- Clamps a cord's aramid yarn to the tail of a plug, and gives the cord's jacket something firm to be crimped on.
- Datum: the shoulder where the tail begins, x = 0, with x toward the cord.
- Tail: knurled, 4.0 mm across, 4.5 mm long. The yarn lies on it and needs 0.2 mm all round before crimping.
- Jacket: 2.85 mm outside, 1.9 mm inside. A separate ring closes on it to a 3.0 mm bore, from x = 6.6 to 9.6. The jacket wall should be squeezed by about a quarter.
- A 0.9 mm buffered fibre runs through and must not be pinched.
- A soft boot, 4.4 to 4.5 mm in bore, is stretched over the part from x = 0.2 to 4.9.
- Pull 50 N, indoors.
- 400,000 needed a year.

Two diameters have to be held, the yarn's and the jacket's, so the sleeve is stepped. Aluminium 3003 is ductile enough to crimp without cracking. At this volume a slug is cold headed, hollowed from both ends and pierced, which wastes less metal than turning.

The wide end is made 5.1 mm outside and 4.4 mm inside, to pass over the yarn. Crimped to the tail's 4.0 mm, it shrinks to 4.76 mm outside, which the boot grips. A cone joins it to the spout, so the metal flows without a sharp step.

The spout is 2.4 mm across and ends at x = 10.2. Stretched over it, the jacket's wall thins from 0.475 to 0.40 mm. The ring leaves 0.30 mm, which is the quarter asked for. The spout's last 0.6 mm tapers to the jacket's own 1.9 mm bore, so it can be pushed in. Its 1.6 mm bore clears the fibre.

The part in CadQuery (millimetres):

```python
"""SC crimp sleeve. The wide end is crimped until the yarn is bedded in the knurl; the spout goes under the jacket.

It is drawn crimped; with bore = 4.4 it is drawn as made. The brief's x = 0 lies at x = 17.7 here.
"""

import math
import cadquery as cq

DRILL_POINT = 118
LEAD_IN = 0.6  # length of the cone at the spout's end
JACKET_BORE = 1.9
SC_KNURL_D, SC_KNURL = 4.0, (17.7, 22.2)  # knurled for the yarn
SC_SLEEVE_OPEN, SC_SLEEVE_SHOULDER = (5.1, 4.4), 22.6  # outside and bore before crimping: it passes over the yarn
SC_SPOUT_D, SC_SPOUT_BORE, SC_SPOUT = 2.4, 1.6, (23.8, 27.9)


def half_section(*corners):
    """Half the section of a round piece."""
    return cq.Workplane("XY").polyline([(x, d / 2) for x, d in corners]).close()


def cone_length(d, bore):
    """Depth of a drill's point between two diameters."""
    return (d - bore) / 2 / math.tan(math.radians(DRILL_POINT / 2))


def crimped(open_size, bore):
    """Outside diameter of a sleeve that is closed to this bore."""
    return math.sqrt(open_size[0] ** 2 - open_size[1] ** 2 + bore ** 2)


def spout(span, d):
    """The corners of a spout that goes into the jacket."""
    return (span[0], d), (span[1] - LEAD_IN, d), (span[1], JACKET_BORE)


def sc_sleeve_corners(bore):
    front, bend = SC_KNURL
    d = crimped(SC_SLEEVE_OPEN, bore)
    return [(bend + cone_length(SC_KNURL_D, SC_SPOUT_BORE), SC_SPOUT_BORE), (bend, bore), (front, bore), (front, d),
            (SC_SLEEVE_SHOULDER, d), *spout(SC_SPOUT, SC_SPOUT_D), (SC_SPOUT[1], SC_SPOUT_BORE)]


bore = SC_KNURL_D

sleeve = half_section(*sc_sleeve_corners(bore)).revolve(360, (0, 0, 0), (1, 0, 0))

result = sleeve
```
